We need a spacer that sets the distance from a camera lens's glass to the sensor. The fitter picks its thickness for each lens; the nominal gap is 0.2 mm.

It lies between the flat front of the bayonet mount and a decorative ring. The faces overlap from 21.2 to 26.4 mm radius about the optical axis. The ring's recess round the mount has a 26.45 mm radius. Keep everything inside 19 mm radius free for a cable and a snap-in baffle.

Four M2 screws pass through at 23.3 mm radius, at 45, 135, 225 and 315 degrees. They clamp the stack, which must also carry a 6.2 N m tilting moment when the hood is knocked. The place is dry and hidden. Quantity: 30,000 a year.

The thickness is the function here, so it should come from the material and not from a cutting operation. Rolled brass strip (C260) has a controlled gauge, and a different gauge gives a different back focus from the same die. One stroke pierces and blanks the whole ring.

The ring runs from 20.5 to 26.2 mm radius. That covers the clamped faces almost fully, leaves 0.25 mm to the recess wall and stays clear of the cable and baffle. Spread over this area, the 6.2 N m moment adds only about 0.8 MPa at the edge, so the brass will not yield and alter the setting.

The four holes are 2.4 mm, 0.2 mm clear of each M2 screw all round. The shim needs no closer location, because only its thickness matters.

The model, in CadQuery:

```python
"""Shim."""

import cadquery as cq

MOUNT_R = 26.4
SHIM_T = 0.2
LUG_R = 20.5
MOUNT_SCREW_R = 23.3
MOUNT_SCREW_ANGLES = (45, 135, 225, 315)
SPACER_HOLE = 2.4

result = (
    cq.Workplane("XY")
    .circle(MOUNT_R - 0.2)
    .circle(LUG_R)
    .polarArray(MOUNT_SCREW_R, MOUNT_SCREW_ANGLES[0], 360, len(MOUNT_SCREW_ANGLES))
    .circle(SPACER_HOLE / 2)
    .extrude(SHIM_T)
)
```
